We need a plug for the rear end of a 40 mm air cylinder bore, 3,000 a year. It goes in from the front and must seal at 10 bar, 15 bar proof.

Take the face toward the piston as datum. The bore is 40 H8 as far as a shoulder 4.8 mm behind the datum, with a 0.25 mm root radius. The shoulder has a 37.5 H7 hole, with a 0.3 mm chamfer at its front edge, and is 2.2 mm thick. A 3 mm air drilling opens into the bore just ahead of the datum, and the seal must stay behind it. The seal is a 37.5 × 1.5 mm O-ring.

At the end of each return stroke a urethane ring, 19 to 27 mm across, strikes the datum face. Allow 3 kN rearward. With no air in the cylinder the plug must not creep forward. Service is −10 to 60 °C.

All the real load is rearward, so the cover is a stepped disc whose head rests on the shoulder. I turn it in 6061-T6 and anodise it.

The head is 39.92 mm across, an easy slide down the bore, and 4.8 mm thick. A 0.2 mm chamfer at its rear edge clears the root radius. What is left bears on about 87 mm², so 3 kN gives 35 MPa.

The boss is 37.53 mm and fills the hole to the shoulder's rear face, which makes the cover 7 mm thick. With its anodising it is a 0.04 mm press, enough to resist creep and not relied on for pressure.

The O-ring groove starts 0.8 mm behind the datum, clear of the drilling. Its 37.6 mm root leaves 1.2 mm for the 1.5 mm cord, a 20% squeeze.

CAD program (build123d, mm):

```python
"""Rear cover."""

from math import radians, tan
from build123d import *

BORE = 40
EDGE = 0.3
SMALL_EDGE = 0.2
LEAD_ANGLE = 30  # of the lead-in on the boss's rear edge, from the axis
LEAD_RUN = 1 / tan(radians(LEAD_ANGLE))
SLIP = 0.08  # off the head, to slide down the finished bore, before the cover is anodised
PILOT_D = BORE - SLIP
GASKET_ROOT_D = 37.6
GASKET_GROOVE_W = 2
COVER_SEAT_D = 37.5
COVER_PRESS = 0.03  # 0.04 with the cover's anodising, in a bare H7 seat
COVER_T = 7
COVER_HEAD_T = 4.8
COVER_GASKET_AT = 0.8
COVER_BOSS_D = COVER_SEAT_D + COVER_PRESS
COVER_BACK = [(PILOT_D, COVER_HEAD_T - SMALL_EDGE), (PILOT_D - 2 * SMALL_EDGE, COVER_HEAD_T), (COVER_BOSS_D, COVER_HEAD_T),
              (COVER_BOSS_D, COVER_T - EDGE), (COVER_BOSS_D - 2 * EDGE / LEAD_RUN, COVER_T)]


def half_section(points):
    """The face to revolve about z, from (diameter, depth) corners."""
    with BuildSketch(Plane.XZ, mode=Mode.PRIVATE) as section:
        with BuildLine():
            Polyline([(d / 2, -depth) for d, depth in points], close=True)
        make_face()
    return section.sketch


def band(inner_d, outer_d, at, width):
    """The half section of a plain ring or groove."""
    return half_section([(inner_d, at), (outer_d, at), (outer_d, at + width), (inner_d, at + width)])


with BuildPart() as cover:
    revolve(half_section([(0, 0), (PILOT_D - 2 * EDGE, 0), (PILOT_D, EDGE), *COVER_BACK, (0, COVER_T)]), Axis.Z)
    revolve(band(GASKET_ROOT_D, BORE, COVER_GASKET_AT, GASKET_GROOVE_W), Axis.Z, mode=Mode.SUBTRACT)

result = cover.part
```
